- Ends the opening of a laser cutter's lid at 78 degrees by meeting a fixed, rubber-sleeved pin. One at each side.
- Datum: the lid's hinge axis, with the lid shut.
- Lid: a 40 x 20 x 1.2 mm steel tube, lying flat, its underside 5 mm above the axis, running forward.
- Pin: parallel to the axis, 71 mm ahead of it and 55 mm below (90 mm away). The sleeve is 24 mm across and 13 mm long.
- A fixed ledge lies under the hinge. Its furthest corner is 35 mm from the axis, and the part must pass round it.
- Load at the pin: 270 N from the gas springs; 770 N when someone also pushes the open lid with 100 N.
- It must touch nothing while the lid moves.
- 600 a year.

Ledge and pin leave a ring-shaped path about the hinge, from 35 to 78 mm in radius, so the stay is a curved arm with a claw at its end. Laser cutting gives that outline freely. The plate is 5 mm S235 and is welded to the lid's tube along 60 mm.

The arm is about 34 mm wide. It passes the ledge by more than 3 mm and the sleeve by about 2 mm. Beyond the pin's place the claw reaches out to 100 mm, past the pin's axis at 90 mm, so the sleeve can't slip off its end.

The claw's face stands 12 mm, the sleeve's radius, from the radial line that reaches the pin at 78 degrees. It is 18 mm thick.

The arm bends most near the lid, where the pin's force has a lever of 88 mm: 770 × 88 / (5 × 34² / 6) = 70 MPa, against a yield of 235 MPa.

The part in build123d (millimetres):

```python
"""Lid stay, drawn with the lid shut.

The hinge axis runs along x through y = 815, z = 925; the lid runs forward toward -y, and z is up.
"""

import math
from functools import cache
from build123d import *

TOP = 930
HINGE_RISE = 5
LID_Y = 815
LID_OPEN = 78
LID_TUBE = 40
LID_Z = TOP - HINGE_RISE
STAY_T = 5
STOP_R = 90
STOP_ANGLE = -52
STOP_SLEEVE = 24


def outline(points):
    """A face through the points (u, v), or (u, v, corner radius)."""
    corners, edges = [], []
    for before, here, after in zip([points[-1], *points], points, [*points[1:], points[0]]):
        p = Vector(*here[:2])
        a, b = (Vector(*before[:2]) - p).normalized(), (Vector(*after[:2]) - p).normalized()
        if len(here) == 2:
            corners.append((p, None, p))
        else:
            half = math.radians(a.get_angle(b)) / 2
            run = here[2] / math.tan(half)
            corners.append((p + a * run, p + (a + b).normalized() * (here[2] / math.sin(half) - here[2]), p + b * run))
    for (start, mid, end), (following, _, _) in zip(corners, [*corners[1:], corners[0]]):
        if mid is not None:
            edges.append(Edge.make_three_point_arc(start, mid, end))
        if (following - end).length > 1e-6:
            edges.append(Edge.make_line(end, following))
    face = Face(Wire(edges))
    return face if face.normal_at().Z > 0 else -face


def section(face, plane, start, end, mode=Mode.ADD):
    """Extrudes a face on Plane.XY, YZ or XZ from start to end, along z, x or y."""
    way = Vector(*(abs(v) for v in plane.z_dir))
    extrude(Pos(way * start) * (plane * face), end - start, dir=way, mode=mode)


def swing(r, angle, aside=0):
    """(y, z) at r from the lid's hinge, angle behind plumb, and aside further round."""
    s, c = math.sin(math.radians(angle)), math.cos(math.radians(angle))
    return LID_Y + r * s + aside * c, LID_Z - r * c + aside * s


@cache
def make_lid_stay():
    """A hook that swings up against the stop pin's sleeve."""
    hook, pin, inner = STOP_ANGLE + LID_OPEN, STOP_SLEEVE / 2, 44
    rim, heel = STOP_R - pin, pin + 18
    with BuildPart() as stay:
        section(outline([(LID_Y - STOP_R - 10, TOP), (*swing(rim, -74), 20), (*swing(rim, -40), 40), (*swing(rim, -4), 30), (*swing(rim - 6, hook, pin), 3), (*swing(STOP_R + 10, hook, pin), 3),
                         (*swing(STOP_R + 10, hook, heel), 8), (*swing(inner - 6, hook, heel), 8), (*swing(inner, 0), 20), (*swing(inner, -50), 20), (LID_Y - LID_TUBE, TOP)]), Plane.YZ, 0, STAY_T)
    return stay.part


result = make_lid_stay()
```
